If a robot carriage overruns its track, it must meet two polyurethane buffers squarely. The carriage's plate is too thin to do so, and a part at each end has to present the face.

Heights are measured down from the plate's top, widths from the track's middle.

- Carriage plate: steel, 30 mm thick, 476 mm wide
- Buffers: centres 168 mm to either side, 30 mm down; front faces 40 mm across
- Each pushes with up to 7 kN
- Guide rails pass beneath: tops 52 mm down, 34 mm wide, centred 200 mm out
- Sheet covers pass 9 mm above the plate's top
- Up to 30 mm of length is free at each end
- 120 a year

The buffers' centres lie level with the plate's underside, so the plate would catch only the upper half of each face. The striker has to hang lower, but not down to the rails.

A flat bar 50 high, flush with the plate's top, does both. Its lower edge comes exactly to the bottom of the 40 mm faces and passes 2 mm over the rails. At 400 long, one bar serves both buffers and reaches 12 beyond their front faces.

Half of each buffer's 7 kN lands on the 20 mm that hangs free, about 8.5 below the plate. That is 30 N m, and over a 40 wide strip of 20 thick bar it makes 11 MPa. The bar is sawn from S235 flat and welded across the plate's end, with no holes or machining, because a polyurethane buffer doesn't need a finer face.

CAD program (FreeCAD, mm):

```python
"""Striker."""

import FreeCAD as App
import Part
from FreeCAD import Vector

STRIKER = (400, 20, 50)

bar = Part.makeBox(*STRIKER, Vector(-STRIKER[0] / 2, -STRIKER[1] / 2, -STRIKER[2]))

result = bar
Part.show(result)
```
